A construction-kit robot uses this piece twice, once across the chest to tie two legs together and once across the back to tie two shoulder blocks, so 100,000 are needed a year. From its centre, the fasteners stand at 30 mm to each side: at the chest, pins with 8.45 mm necks and an 8.85 mm bead that must catch behind a ledge 5.5 mm in, and at the back, pegs that spring to 8.68 mm and have 9.2 mm barbs for the same ledge. One shoulder may push with 6 N along the beam's face, moving arms pass at 38.5 mm from the centre, and children will reuse the piece in other models on a 15 mm grid.

Fasteners 60 mm apart on a 15 mm grid give five holes, and the three spare ones serve other models. Rounded ends of 7.4 mm radius make it 74.8 mm long, which leaves 1.1 mm to the arms.

It is 7.5 mm thick. Each 8.6 mm hole is counterbored to 10 mm, 2 mm deep, on both faces, so the ledge sits at 5.5 mm from either side and the child can't fit it the wrong way round.

Solid ABS of that thickness would sink and cool slowly. I leave a 1.3 mm rim, a 1.6 mm web in the middle and a 12.6 mm boss round each hole, joined by short ribs. All of it draws straight from a two-plate mould.

The 6 N over 60 mm makes 360 N mm. The weakest section lies between two bosses, where rim and web alone give about 150 mm³, so the stress is 2.4 MPa.

The part in build123d (millimetres):

```python
"""Beam."""

import functools
import math
from build123d import *

PITCH = 15
THICK = PITCH / 2               # plates, beams, wheels and pin heads
EDGE = PITCH / 2 - 0.1          # from a hole to the edge of its plate
BORE = 8.6
RECESS, RECESS_DEEP = 10, 2     # counterbore on both sides, for the barbs
BOSS = 12.6
RIM, WEB = 1.3, 1.6
RIB, RIB_HIGH = 1.2, 4.4
PIP, PIP_HIGH = 1.1, 0.5        # a round pip in the middle of each rib
LEAD_IN = 0.3
DRAFT, CORE_DRAFT = 1, 0.6      # outer walls; core pins
STANDING = (Align.CENTER, Align.CENTER, Align.MIN)


def grid(columns, rows):
    return [((i - (columns - 1) / 2) * PITCH, (j - (rows - 1) / 2) * PITCH) for i in range(columns) for j in range(rows)]


def slope(long, degrees=CORE_DRAFT):
    return long * math.tan(math.radians(degrees))


@functools.cache
def socket(through=THICK):
    """The room of one hole of the kit, along z about the middle of the piece."""
    face, floor, mouth, seat = through / 2, through / 2 - RECESS_DEEP, RECESS / 2, BORE / 2 + slope(1)
    waist = (seat - slope(THICK / 2 - RECESS_DEEP), face - THICK / 2)
    half = [waist, (seat, floor), (mouth - slope(RECESS_DEEP, DRAFT), floor), (mouth, face - LEAD_IN), (mouth + LEAD_IN, face), (0, face)]
    with BuildPart() as room:
        with BuildSketch(Plane.XZ):
            Polygon(*[(r, -z) for r, z in half[::-1] if z], *half, align=None)
        revolve(axis=Axis.Z)
    return room.part


def pockets(inside, holes):
    """What lies between the rim and the bosses."""
    with BuildSketch() as sketch:
        add(inside)
        with Locations(*holes):
            Circle(BOSS / 2, mode=Mode.SUBTRACT)
        cusps = [v for v in sketch.vertices() if any(abs(math.dist((v.X, v.Y), h) - BOSS / 2) < 1e-4 for h in holes) and inside.wire().distance_to(v) < 1e-4]
        fillet(cusps, 0.55)
    return sketch.sketch


def pierced(outline, holes, rim=RIM, ribs=True, draft=DRAFT):
    """A plate of the kit: a rim and a boss at each hole, on a web in the middle."""
    with BuildSketch() as inside:
        add(outline)
        offset(amount=-rim)
    hollow = pockets(inside.sketch, holes)
    neighbours = [(a, b) for a in holes for b in holes if a < b and abs(math.dist(a, b) - PITCH) < 0.01]
    with BuildPart() as plate:
        extrude(outline, THICK / 2, taper=draft)
        fillet(plate.faces().sort_by(Axis.Z)[-1].edges(), 0.4)
        extrude(hollow.moved(Pos(0, 0, WEB / 2)), THICK, dir=(0, 0, 1), mode=Mode.SUBTRACT)
        if ribs:
            with BuildSketch():
                with Locations(*[Location(((a[0] + b[0]) / 2, (a[1] + b[1]) / 2), math.degrees(math.atan2(b[1] - a[1], b[0] - a[0]))) for a, b in neighbours]):
                    Rectangle(PITCH - BOSS + 1, RIB)
            extrude(amount=RIB_HIGH / 2)
            with Locations(*[((a[0] + b[0]) / 2, (a[1] + b[1]) / 2, RIB_HIGH / 2) for a, b in neighbours]):
                Cone(PIP / 2, PIP / 2 - 0.1, PIP_HIGH, align=STANDING)
        mirror(about=Plane.XY)
        with Locations(*holes):
            add(socket(), mode=Mode.SUBTRACT)
    return plate.part


holes = 5

with BuildSketch() as outline:
    SlotCenterToCenter((holes - 1) * PITCH, 2 * EDGE)

result = pierced(outline.sketch, grid(holes, 1))
```
